- Needed: 20 a year, two for each small walking robot.
- Job: join the front and rear mounts of a hip servo on their outer side, and close the hip's flank.
- Datum: the servo's vertical axis and the underside of the chest floor above it.
- The mounts' side faces are flush with each other and 32 mm high. M2.5 threads lie 18 mm ahead of the axis and 46 behind, at 10.5 and 21.5 mm down.
- The hip's front and rear walls end flush with those side faces. Their outsides are 22.5 mm ahead and 50.5 behind; their lower edges are 41 mm down.
- Load: a leg servo's stall, 3.2 N m, rocking the two mounts fore and aft.
- Used indoors; the robot falls at times.

The rocking moment acts over the 64 mm between the mounts: 3.2 / 0.064 = 50 N up on one and down on the other. If this plate took it all, that is 25 N a screw up or down. The screws must also keep the plate from turning, and each pair is only 11 mm apart: 3.2 / 2 / 0.011 = 145 N a screw fore and aft. Together that makes 148 N, or 39 MPa of bearing pressure in 1.5 mm sheet, about a fifth of the yield strength of 5052-H32. A flat plate of 5052, laser-cut with no bend, is therefore ample.

It measures 73 × 40.8 mm. Its ends are flush with the outsides of the front and rear walls, so it covers their edges, and its lower edge lines up with theirs at 41 mm. The upper edge stops 0.2 mm short of the chest floor, so that it does not foul the floor before the holes line up. Four clearance holes of 2.9 mm take the M2.5 screws, and the corners have a radius of 2 mm.

The model, in FreeCAD:

```python
"""Pelvis side. x runs back from the servo's axis and y down from the chest floor, so REAR is the edge at the robot's front, and FRONT the one at its back."""

import FreeCAD as App
import Part
from FreeCAD import Vector

SHEET, HEAVY = 1.5, 2  # frames; yokes and soles. Bends have one thickness as inside radius
M2, M25, M3 = 2, 2.5, 3
FREE = {M2: 2.4, M25: 2.9, M3: 3.4}  # clearance holes
CORNER = 2
CASE_L = 56
CASE_NEAR = -14
CASE_FAR = CASE_NEAR + CASE_L
BLOCK_T = 6
BLOCK_X = (CASE_NEAR - 4, CASE_FAR + 4)
NEAR, FAR = BLOCK_X[0] - BLOCK_T / 2, BLOCK_X[1] + BLOCK_T / 2  # the blocks' outer faces
REAR, FRONT = NEAR - SHEET, FAR + SHEET  # the same, over the hip's walls
SIDE_Z = (10.5, 21.5)
SIDE_HOLES = [(x, z) for x in BLOCK_X for z in SIDE_Z]  # x, z: in their sides
REACH = 36
THIGH = 115
SHIN = 120
ANKLE_Z = HEAVY + REACH
KNEE_Z = ANKLE_Z + SHIN
HIP_Z = KNEE_Z + THIGH
PELVIS_Z = HIP_Z + REACH + 1.5  # underside of the pelvis
FLOOR_Z = 365.5  # underside of the chest
PELVIS_NOTCH = 14


def pierce(plate, points, d):
    """Holes through a plate."""
    return plate.cut([Part.makeCylinder(d / 2, 2 * SHEET, Vector(x, y, -SHEET)) for x, y in points])


def panel(u0, u1, v0, v1, r):
    """A plate between four lines, with corners of radius r."""
    plate = Part.makeBox(u1 - u0, v1 - v0, SHEET, Vector(u0, v0, -SHEET / 2))
    corners = [e for e in plate.Edges if e.BoundBox.ZLength > SHEET / 2]
    return plate.makeFillet(r, corners)


side = panel(REAR, FRONT, 0.2, FLOOR_Z - PELVIS_Z - PELVIS_NOTCH, CORNER)
side = pierce(side, SIDE_HOLES, FREE[M25])

result = side
Part.show(result)
```
